- The blade that makes an underwater vehicle dive. Two each, ten a year.
- Datum: the axis of its 12 mm rod, and a seat 92 from the vehicle's centre line. Heights outward from the seat.
- An aluminium frame lies inside it: a hub 14 thick from 20 to 59, then a web 6 thinning to 3 that ends at 212. The web has four 10 mm holes.
- A 5 mm cross bolt at height 36 clamps on two hub bosses, 12 across, whose faces are 18 apart. It must bear on metal.
- The hull's skin is at height 12.3 on the axis and slopes by 14°. The blade turns 25° each way.
- Lift wanted: 270 N at 4.5 m/s and a lift coefficient of 1, acting about 30 behind the axis.
- Tip no higher than 308. It hits coral. The hub's socket is greased and should stay free of sea water.

270 N at a dynamic pressure of 10.4 kPa asks for 0.026 m². The blade gives that with a chord of about 150 at the root, 10 at the tip, and its tip at height 248.

Knocks ask for something that yields and returns, so it is CR rubber, moulded straight on to the frame. The rubber fills the web's four holes and so keys itself. The last 36 mm have no metal behind them, and the leading edge is swept, so that coral and line slide off.

The section is symmetric, because it lifts both ways. It is 17 thick near the root, which covers the 14 mm hub with about 1 mm of rubber, and 2.8 at the tip. The trailing edge is 1.2 thick, so that the mould fills.

The root follows the hull's slope with a gap of 2. Two 12 mm windows bare the bosses, so the bolt clamps metal and not rubber. Below the hub an 11.7 mm hole grips the 12 mm rod and keeps the grease in.

The model, in CadQuery:

```python
"""Dive plane."""

from math import hypot, sqrt
import cadquery as cq

HULL_R, HULL_ARC, FATTEST = 165, 2130, 120
PLANE_X, PLANE_SEAT = 625, 92
ROD_R = 6
ROD_TIP = 50
BLADE_BOLT_Z = 36
PLANE_BLADE = [(-8, -68, 86, 17.5), (56, -46, 100, 17), (126, -10, 116, 12), (186, 38, 129, 8), (226, 86, 138, 5), (242, 116, 141, 3.5), (248, 132, 142, 2.4)]
TRAILING_EDGE, ROOT_GAP = 1.2, 2
BLADE_PAD = 9
BLADE_PAD_D = 12
BLADE_LIP = 11.7  # grips the rod and keeps the sea out of its greased socket
FRAME_THICK, FRAME_WEB, FRAME_SKIN, FRAME_X, FRAME_Z, FRAME_HEEL, FRAME_KEY = 14, 6, 3, (-7.5, 20), (20, 59), 8, 10  # hub, inner and outer web of the frame in each blade
BEVEL_FROM = 46  # from this height the hub's nose is bevelled to stay under the skin
# corners (behind the rod, height)
HEEL, TIP_TAIL, TIP_NOSE, KNEE = (60, 80), (110, 212), (80, 212), (8, 130)
KEYS = [(28, 88), (46, 115), (56, 145), (76, 174)]  # the blade keys through these holes
STEPS = [(30, 5), (28, 4)]  # from the knee on the web thins with the blade, in steps (length, thickness)
BEVEL_TIP, BEVEL_DEEP = (FRAME_X[0] - 1, FRAME_WEB / 2 - 1), (FRAME_THICK - FRAME_WEB) / 2 + 1


def skin(x):
    """The hull's radius at a station."""
    return HULL_R - HULL_ARC + sqrt(HULL_ARC ** 2 - (x - FATTEST) ** 2)


def even(rows, count):
    """Rows at even steps along curves that pass through the given ones without overshoot, for a fair loft."""
    steps = [hypot(b[0] - a[0], max(abs(v - u) for u, v in zip(a[1:], b[1:]))) for a, b in zip(rows, rows[1:])]
    rates = [[(v - u) / h for u, v in zip(a, b)] for a, b, h in zip(rows, rows[1:], steps)]
    slopes = [rates[0], *([2 * p * q / (p + q) if p * q > 0 else 0 for p, q in zip(a, b)] for a, b in zip(rates, rates[1:])), rates[-1]]
    out = []
    for i in range(count - 1):
        s, k = i * sum(steps) / (count - 1), 0
        while s > steps[k]:
            s, k = s - steps[k], k + 1
        t, h = s / steps[k], steps[k]
        out.append([(1 + 2 * t) * (1 - t) ** 2 * a + t * (1 - t) ** 2 * h * p + t * t * (3 - 2 * t) * b + t * t * (t - 1) * h * q for a, b, p, q in zip(rows[k], rows[k + 1], slopes[k], slopes[k + 1])])
    return [*out, rows[-1]]


def foil(nose, tail, thick, z):
    """A symmetric NACA section with a blunt trailing edge."""
    def half(u):
        return 5 * thick * (0.2969 * sqrt(u) - 0.126 * u - 0.3516 * u ** 2 + 0.2843 * u ** 3 - 0.1036 * u ** 4) + u * TRAILING_EDGE / 2
    steps = range(-8, 9)
    points = [(nose + (tail - nose) * (k / 8) ** 2, half((k / 8) ** 2) * (1 if k > 0 else -1)) for k in steps]
    return cq.Workplane("XY", origin=(0, 0, z)).spline(points, parameters=list(steps)).close().val()


def fin_frame():
    """A hub on the rod, and a swept web that backs the blade to seven tenths of its chord and nearly to its tip."""
    (nose, tail), (foot, step), top = FRAME_X, FRAME_Z, TIP_TAIL[1]
    corners = [(nose, foot), (tail - FRAME_HEEL, foot), (tail, foot + FRAME_HEEL), (tail, step), HEEL, TIP_TAIL, TIP_NOSE, KNEE, (nose, step)]
    frame = (
        cq.Workplane("XZ").polyline(corners).close().extrude(FRAME_THICK, both=True)
        .edges("|Y").filter(lambda e: round(e.Center().z, 3) in (step, HEEL[1], KNEE[1])).fillet(12)
        .edges("|Y").filter(lambda e: round(e.Center().z, 3) == top).fillet(5)
    )

    # The heights from which the frame is so thick
    levels = [(foot - 1, FRAME_THICK), (step, FRAME_WEB)]
    z = KNEE[1]
    for long, thick in STEPS:
        levels.append((z, thick))
        z += long
    levels.append((z, FRAME_SKIN))
    side = []
    for (low, thick), high in zip(levels, [z for z, _ in levels[1:]] + [top + 1]):
        side += [(thick / 2, low), (thick / 2, high)]
    side += [(-y, z) for y, z in reversed(side)]
    frame = frame.intersect(cq.Workplane("YZ").polyline(side).close().extrude(2 * TIP_TAIL[0], both=True))

    for s in (1, -1):
        tip = (BEVEL_TIP[0], s * BEVEL_TIP[1], BEVEL_FROM)
        bevel = [(0, 0), (BEVEL_DEEP, s * BEVEL_DEEP), (0, s * BEVEL_DEEP)]
        frame = frame.cut(cq.Workplane("XY", origin=tip).polyline(bevel).close().extrude(top - BEVEL_FROM))
        frame = frame.cut(cq.Workplane("XY", origin=tip).polyline(bevel).close().revolve(90, (0, 0, 0), (0, 1, 0)))

    pads = cq.Workplane("XZ", origin=(0, 0, BLADE_BOLT_Z)).circle(BLADE_PAD_D / 2).extrude(BLADE_PAD, both=True)
    keys = cq.Workplane("XZ").pushPoints(KEYS).circle(FRAME_KEY / 2).extrude(FRAME_WEB, both=True)
    return frame.union(pads).cut(keys)


def blade_body(rows):
    """A blade's outside; its root lies along the hull."""
    slope = (skin(PLANE_X - 1) - skin(PLANE_X + 1)) / 2
    body = cq.Solid.makeLoft([foil(nose, tail, thick, z) for z, nose, tail, thick in even(rows, 18)])
    root = cq.Plane((0, 0, skin(PLANE_X) + ROOT_GAP - PLANE_SEAT), (1, 0, slope), (-slope, 0, 1))
    return cq.Workplane(obj=body).cut(cq.Workplane(root).rect(400, 100).extrude(-100))


lip = cq.Workplane("XY", origin=(0, 0, -10)).circle(BLADE_LIP / 2).extrude(FRAME_Z[0] + 10)
socket = cq.Workplane("XY", origin=(0, 0, FRAME_Z[0] - 1)).circle(ROD_R).extrude(ROD_TIP + 2 - FRAME_Z[0] + 1)

result = blade_body(PLANE_BLADE).cut(fin_frame()).cut(lip).cut(socket)
```
